Two of these rods stand side by side in a small piston pump. They guide a crosshead that keeps the lead screw from turning, and they hold up the motor plate. Heights count from the frame's top face, where each rod is fixed.

- The rods' centres are 22 mm apart.
- Frame, glass-filled plastic: tapped M3 × 0.5, threaded 8.2 mm deep, hole 9.1 mm deep.
- Crosshead: 8 mm high, with 5.3 mm holes. It starts on the frame and must be stopped by the motor plate after 33.5 mm of travel.
- Motor plate: rests on the rods' top ends. An M3 screw comes down through it and reaches 5.1 mm below its underside.
- Each rod takes 42 N along its length at a stall, and 1.7 N sideways from the motor's torque.
- The sliding surface must stay smooth and free of rust near reagents.
- It must be possible to tighten the rod in the frame without marking that surface.
- 6,000 a year.

The rod's length sets the pump's travel: 33.5 mm plus the 8 mm crosshead makes 41.5 mm between its shoulders. Turning holds that length and the diameter in one piece of work, and 303 stainless cuts cleanly and resists rust as long as reagent doesn't splash it directly.

The rod is 5 mm thick, which leaves the crosshead 0.15 mm all round. A 7.5 mm M3 stud screws into the frame. Its relief, 2.3 mm in diameter, is the thinnest section and carries 42 / 4.15 = 10 MPa. It lets the shoulder seat flat.

The top is tapped M3 to 7 mm, deeper than the screw reaches.

Pliers would scar the slide, so a 2 mm cross hole at 4 mm height takes a tommy bar. If the whole 1.7 N acted at the top and the shoulder gave no support, the relief would bend with 1.7 × 42.7 / 1.19 = 61 MPa, which this steel bears easily. Tumbling takes the burr off the hole, as the crosshead slides over it.

The model, in CadQuery:

```python
"""Guide rod."""

import cadquery as cq

STROKE = 33.5
PIN_D = 2
TOMMY_Z = 4
ROD_D = 5
ROD_STUD = 7.5
CROSS_H = 8
ROD_L = STROKE + CROSS_H
GUIDE_ROD = [(1.1, -ROD_STUD), (1.5, 0.4 - ROD_STUD), (1.5, 0), (ROD_D / 2, 0), (ROD_D / 2, ROD_L - 0.2), (ROD_D / 2 - 0.2, ROD_L)]
ROD_GROOVE = (1.15, -1.2, 0)
ROD_TAP = (3, 0.5, 8.5, 7)

rod = (
    cq.Workplane("XZ")
    .polyline([(0, -ROD_STUD), *GUIDE_ROD, (0, ROD_L)])
    .close()
    .revolve(360, (0, 0, 0), (0, 1, 0))
)

r, z0, z1 = ROD_GROOVE
groove = cq.Workplane("XY", origin=(0, 0, z0)).circle(ROD_D).circle(r).extrude(z1 - z0)
rod = rod.cut(groove)

# A flat-bottomed tapped hole
d, pitch, depth, tapped = ROD_TAP
rod = rod.faces(">Z").workplane(origin=(0, 0, ROD_L)).cboreHole(d - pitch, d, tapped, depth)

# for a tommy bar
tommy = cq.Workplane("XZ", origin=(0, 0, TOMMY_Z)).circle(PIN_D / 2).extrude(ROD_D, both=True)

result = rod.cut(tommy)
```
